The turns of a varnished ring coil must not shift or buzz, because their spacing sets its inductance. Something soft has to press on them from above.

The coil is 13.7 mm high, 29.5 mm outside and 11.9 mm inside. Over it lies a hard disc, 26 mm in diameter, held 15 mm above the coil's seat by a metal spacer on the axis, 8 mm outside. That leaves a nominal gap of 1.3 mm, which varies a little with the winding. The part fills this gap around the spacer and must not take the clamping force off it. The coil's leads run down outside the disc and should stay free. Expect up to 90 °C, dry. One per unit, 400 a year.

The gap is 15 - 13.7 = 1.3 mm and varies with the winding, so the pad must be thicker than the gap and give way easily. I choose silicone sponge, 2 mm thick. Closed to 1.3 mm it is squeezed by 35%, which keeps pressure on the turns if the coil comes out slightly low, while the spacer still takes the screw's force. Silicone stands the 90 °C.

The outside is 26 mm, the same as the disc that backs it, so no rim hangs out towards the leads. The hole is 9 mm, 0.5 mm clear of the spacer all round, so the sponge can't get caught under the spacer's end. It is die-cut from sheet.

The model, in build123d:

```python
"""Coil pad."""

from build123d import *

DISC_D = 26
SPONGE_T = 2
SPONGE_HOLE = 9
bore = SPONGE_HOLE
outside = DISC_D
thickness = SPONGE_T

with BuildPart() as washer:
    with BuildSketch():
        Circle(outside / 2)
        Circle(bore / 2, mode=Mode.SUBTRACT)
    extrude(amount=thickness)

result = washer.part
```
